A robot's arm swings sideways out of a hollow ball at the shoulder, through a slot. Fingers and views must be kept out of that slot. The datum is the ball's centre, through which the horizontal swing axis runs.

- The ball's inside radius is 42.2 mm.
- The slot is 24 mm wide along the axis. It lets the arm swing from hanging to 75° outward, with 12.7 mm of room on either side of the arm's middle.
- The arm's core is a 22 mm square bar. Its top end lies 26 mm below the centre, and the part turns with it.
- A motor case stands still inside the ball. It points inboard, 28° above level, and its underside lies 15 mm from the axis.
- The slot must stay closed at every angle.
- It carries no load.
- Make 1,200 a year, two per robot.

The cover has to move with the arm, so I make it a strip of a sphere just inside the ball: 41.5 mm outside radius, 0.7 mm from the ball, 2 mm thick and about 32 mm wide over the 24 mm slot.

Its length follows from the swing. Outboard it ends 5 mm above the axis, and inboard it stops 1 mm from the motor's underside. That is about 190° in all, and at both ends of the swing it still reaches 1 mm or more past the slot's end.

A square sleeve with 2 mm walls and 0.2 mm of play slips over the bar and gives 12 to 14 mm of length to bond. The part is injection moulded in ABS. Above the axis a spherical hollow would trap the core, so there the inside opens upward with draft.

The part in build123d (millimetres):

```python
"""Shoulder shutter. Turns with the upper arm inside the ball, and keeps its slot shut on both sides of the bar over the whole roll."""

from build123d import *

BOSS_DRAFT = 0.012
CORNER_R = 1  # at the sleeve's root
BALL_R = 45
BALL_WALL = 2.8
SHUTTER_R, SHUTTER_T, SHUTTER_W = BALL_R - BALL_WALL - 0.7, 2, 32  # closes the slot from inside
SHUTTER_GAP, SHUTTER_TOP = 1, 5  # its inner end beside the servo, its outer end above the axis: between them the slot stays covered at every roll
BIG_SERVO_W = 30
ROLL_TILT = 28  # the roll servo's case leans up, out of the shutter's way
FORK_T = 3
FORK_L = 23
BAR_W = 22
BAR_TOP = -FORK_L - FORK_T  # from the joint above it


def leaning(x, y):
    """A point of the roll servo's case, from the ball's centre: x inward, y up."""
    point = Vector(x, y).rotate(Axis.Z, ROLL_TILT)
    return point.X, point.Y


way, inner, far = BAR_W + 0.2, SHUTTER_R - SHUTTER_T, 2 * SHUTTER_R
beside_servo = [(-x, z) for x, z in (leaning(along, -BIG_SERVO_W / 2 - SHUTTER_GAP) for along in (0, far))]
with BuildPart() as hollow:
    with BuildSketch(Plane.XZ):
        with BuildLine():
            arc = CenterArc((0, 0), inner, -90, 90)
            Polyline(arc @ 1, (inner + far * BOSS_DRAFT, far), (0, far), arc @ 0)  # above the axis it opens, so that the core comes out
        make_face()
    revolve(axis=Axis.Z)
    with BuildSketch(Plane.XY.offset(-SHUTTER_R)):  # the sleeve round the bar
        RectangleRounded(way + 2 * SHUTTER_T, way + 2 * SHUTTER_T, SHUTTER_T)
    extrude(amount=SHUTTER_R + BAR_TOP - 0.1, taper=0.6, mode=Mode.SUBTRACT)
    fillet(hollow.edges(Select.NEW).filter_by_position(Axis.Z, -SHUTTER_R, BAR_TOP - 2 * SHUTTER_T), CORNER_R)
with BuildPart() as shutter:
    Sphere(SHUTTER_R)
    add(hollow.part, mode=Mode.SUBTRACT)
    with BuildSketch(Plane.YZ):
        Trapezoid(SHUTTER_W + 1.6, far + 2, 89)
    extrude(amount=far, both=True, mode=Mode.INTERSECT)
    with BuildSketch(Plane.XZ):
        Polygon(*beside_servo[::-1], (0, SHUTTER_TOP), (far, SHUTTER_TOP), (far, far), (-far, far), align=None)
    extrude(amount=SHUTTER_W, both=True, mode=Mode.SUBTRACT)
    with BuildSketch(Plane.XY.offset(-SHUTTER_R)):
        Rectangle(way, way)
    extrude(amount=SHUTTER_R, taper=-0.6, mode=Mode.SUBTRACT)

result = shutter.part
```
